- Moves 9.4 l/s of air against 280 Pa at 10,000 rpm, in a flat blower; it draws from below, throws outwards and turns clockwise from above.
- Datum: fan axis; z = 0 at the blower's foot.
- Driven by a steel cup, open upwards: 35.9 across, z = 1 to 9, floor 0.6 thick. The floor has six 1.8 holes at radius 15 for a grip, and vents inside radius 11.5 that stay open.
- A ring magnet in the cup, 34.6 by 31, needs a seat at z = 2.8.
- Housing: floor at z = 1.2 beyond radius 28, walls from radius 32.
- Circuit board above, underside at z = 11. Its parts need 1.5 mm below it, inside radius 21.5.
- Imbalance of the finished rotor: 0.15 g mm at most.
- UL 94 V-0; air to 60 °C. 20,000 a year.

Low pressure and little height suit many short, forward-curved blades. At 62 mm across the rim runs at 32.5 m/s, for which ρu² is about 1,120 Pa in air at 60 °C (1.06 kg/m³), well above the 280 needed. The stress of spinning is small: about 1,600 x 32.5² = 1.7 MPa in a ring.

I mould it in PBT-GF30 V0 round the steel cup. The plastic runs through the six holes and forms a ledge inside, so it is keyed to the cup and seats the magnet in one shot. The vents stay clear.

The 37 blades are 1.3 thick, run from radius 25 to 31 and hang from a 1.4 back disc, with 1° of draft. They end at z = 1.7, 0.5 above the floor. The disc's top is at z = 9 near the hub, which leaves 2 mm for the board's parts, and rises to 10.4 beyond radius 24, for taller blades.

Eighteen shallow pockets at radius 28 take balancing putty.

The model, in FreeCAD:

```python
"""Impeller."""

import math

import FreeCAD as App
import Part
from FreeCAD import Vector

DRAFT = 1
STATOR_Z = 3.3
STATOR_H = 5
MAGNET_D = 34.6
MAGNET_H = 6
MAGNET_Z = STATOR_Z + (STATOR_H - MAGNET_H) / 2
YOKE_Z, YOKE_T, YOKE_R, YOKE_H, YOKE_HOLE, GLUE = 1, 0.6, 1.2, 8, 6, 0.05
YOKE_D, HUB_TOP = MAGNET_D + 2 * (GLUE + YOKE_T), YOKE_Z + YOKE_H
KEY_R, KEY_HOLE, KEYS = 15, 1.8, 6  # the plastic runs through these holes and forms the ledge on which the magnet sits
VENT_R, VENT_D, VENTS = 9.5, 4, 6  # they draw 0.8 l/s over the coils
HUB_T, HUB_RIM_R, LEDGE_R = 1, 12.5, 14
IMPELLER_D, BLADE_ROOT_D, DISC_Z, DISC_T, BLADE_Z, BLADE_T, BLADES = 62, 50, 10.4, 1.4, 1.7, 1.3, 37
DISC_STEP = (22, 24)  # the back disc rises between these radii, outside the board's parts
PUTTY_R, PUTTY_D, PUTTY_DEEP, PUTTY_POCKETS = 28, 3.5, 0.6, 18  # for balancing: each takes 0.4 g mm; the hub's rim is the second plane

ORIGIN, Z_AXIS = Vector(0, 0, 0), Vector(0, 0, 1)


def rounded(corners):
    """The face within corners."""
    points = [Vector(c[0], 0, c[1]) for c in corners]
    path = []
    for i, corner in enumerate(corners):
        p = points[i]
        if len(corner) == 2:
            path.append((p, None, p))
            continue
        radius = corner[2]
        a = (points[i - 1] - p).normalize()
        b = (points[(i + 1) % len(points)] - p).normalize()
        half = a.getAngle(b) / 2
        setback = radius / math.tan(half)
        middle = p + (a + b).normalize() * (radius / math.sin(half) - radius)
        path.append((p + a * setback, middle, p + b * setback))
    edges = []
    for (start, middle, end), following in zip(path, path[1:] + path[:1]):
        if middle is not None:
            edges.append(Part.Arc(start, middle, end).toShape())
        edges.append(Part.makeLine(end, following[0]))
    return Part.Face(Part.Wire(edges))


def polar(shape, count, start=0):
    """Copies of shape, evenly spaced around the Z axis."""
    return [shape.rotated(ORIGIN, Z_AXIS, start + i * 360 / count) for i in range(count)]


def make_yoke():
    r, t = YOKE_D / 2, YOKE_T
    profile = rounded([(YOKE_HOLE / 2, 0), (r, 0, YOKE_R + t), (r, YOKE_H), (r - t, YOKE_H), (r - t, t, YOKE_R), (YOKE_HOLE / 2, t)])
    key = Part.makeCylinder(KEY_HOLE / 2, YOKE_H + 1, Vector(KEY_R, 0, -1))
    vent = Part.makeCylinder(VENT_D / 2, YOKE_H + 1, Vector(VENT_R, 0, -1))
    return profile.revolve(ORIGIN, Z_AXIS, 360).cut(polar(key, KEYS) + polar(vent, VENTS, 180 / VENTS))


def blade_outline(start, middle, end, half, z):
    """The wire at height z that runs at distance half around the arc through three points."""
    centre = Part.Circle(start, middle, end).Center
    a, m, b = [(p - centre).normalize() for p in (start, middle, end)]
    edges = [
        Part.Arc(start + a * half, middle + m * half, end + b * half),
        Part.Arc(end + b * half, end + b.cross(Z_AXIS) * half, end - b * half),
        Part.Arc(end - b * half, middle - m * half, start - a * half),
        Part.Arc(start - a * half, start - a.cross(Z_AXIS) * half, start + a * half),
    ]
    wire = Part.Wire([e.toShape() for e in edges])
    return wire.translated(Vector(0, 0, z))


r, rim, root, t = YOKE_D / 2, IMPELLER_D / 2, BLADE_ROOT_D / 2, HUB_T
ledge = [(HUB_RIM_R, 0), (HUB_RIM_R, YOKE_Z + YOKE_T), (LEDGE_R, YOKE_Z + YOKE_T), (LEDGE_R, MAGNET_Z), (r - YOKE_T / 2, MAGNET_Z)]
back = [(r - YOKE_T / 2, HUB_TOP), (DISC_STEP[0], HUB_TOP, 1), (DISC_STEP[1], DISC_Z, 2), (rim, DISC_Z)]
front = [(rim, DISC_Z - DISC_T), (DISC_STEP[1] + 0.4, DISC_Z - DISC_T, 1), (DISC_STEP[0] + 0.4, HUB_TOP - DISC_T, 2),
         (r + t + 0.1, HUB_TOP - DISC_T, 0.5), (r + t, 0, YOKE_R + YOKE_T + t)]
yoke = make_yoke().translated(Vector(0, 0, YOKE_Z))
impeller = rounded(ledge + back + front).revolve(ORIGIN, Z_AXIS, 360).cut(yoke)

curve = (Vector(root + 0.8, 0, 0), Vector((root + rim) / 2 + 0.3, 0.2, 0), Vector(rim - 0.8, -1.4, 0))  # curved forward; it turns clockwise
blade_top = DISC_Z - DISC_T
narrowing = (blade_top - BLADE_Z) * math.tan(math.radians(DRAFT))
blade = Part.makeLoft(
    [blade_outline(*curve, BLADE_T / 2, blade_top), blade_outline(*curve, BLADE_T / 2 - narrowing, BLADE_Z)],
    True,  # solid
    True,  # ruled
)
impeller = impeller.fuse(polar(blade, BLADES))

pocket = Part.makeCylinder(PUTTY_D / 2, PUTTY_DEEP, Vector(PUTTY_R, 0, DISC_Z - PUTTY_DEEP))
impeller = impeller.cut(polar(pocket, PUTTY_POCKETS))

result = impeller.removeSplitter()
Part.show(result)
```
